- A removable rail is bolted to a post so that a tank can be slid in and out. Both are square steel tubes, 31.75 outside with 3 walls, lying face to face.
- One M8 bolt runs through both tubes. At the touching walls its holes are 9; at the far walls they are opened to 16.5.
- This piece goes inside a tube, one in each, and must let the bolt be tightened fully, about 15 kN, without denting the tube.
- It goes in through the 16.5 opening, by hand, on site.
- It gets wet and sees overspray.
- 120 a year.

The bolt should squeeze only the two touching walls. The sleeve therefore stands on the inside of that wall and comes out through the far one. From there to the tube's outer face is 31.75 − 3 = 28.75. I make it 29.75 long, so it stands 1 proud and the bolt head or nut never touches the tube.

At 15.875 outside it drops freely through the 16.5 opening. The bore is 9 for the M8. The chamfered end faces have 95 mm² each, so 15 kN gives 158 MPa at the tube's wall, below the yield of S235. The outer end is worse off: bolt head and nut bear only on a ring from the chamfer's 10 to about 11.6, which is 27 mm². There 15 kN gives some 550 MPa, over twice the yield, so they would bed in and the bolt would lose pull. An M8 washer, 16 outside and 1.6 thick, must go under the head and under the nut; it spreads the load over nearly the whole end, and stays clear of the tube as the sleeve stands proud.

It is turned from bar and parted off, with all edges chamfered by 0.5 so that it enters easily. Zinc plating keeps it from rusting into the tube.

CAD program (build123d, mm):

```python
"""Crush sleeve."""

from build123d import *

LIGHT_TUBE = 31.75
TUBE_WALL = 3
CLEAR = {3: 3.4, 4: 4.5, 5: 5.5, 6: 6.6, 8: 9, 10: 11, 12: 13, 16: 16.5}  # clearance holes
LEAD_IN = 0.5
SLEEVE_D = 15.875


def outline(points, radius=0):
    """A sketch of straight sides with rounded corners."""
    with BuildSketch(mode=Mode.PRIVATE) as shape:
        area = sum(a[0] * b[1] - a[1] * b[0] for a, b in zip(points, points[1:] + points[:1]))
        Polygon(*(points if area > 0 else points[::-1]), align=None)
        if radius:
            fillet(shape.vertices(), radius)
    return shape.sketch


def turned(profile):
    """Adds the body that a half section (radius, z) sweeps about z."""
    revolve(Plane.XZ * outline(profile), Axis.Z)


def sleeve(outer, bore, low, high, edge=LEAD_IN):
    """The half section of a ring with chamfered edges."""
    r, b = outer / 2, bore / 2
    return [(b + edge, low), (r - edge, low), (r, low + edge), (r, high - edge), (r - edge, high), (b + edge, high), (b, high - edge), (b, low + edge)]


outer = SLEEVE_D
bore = CLEAR[8]
length = LIGHT_TUBE - TUBE_WALL + 1

with BuildPart() as piece:
    turned(sleeve(outer, bore, 0, length))

result = piece.part
```
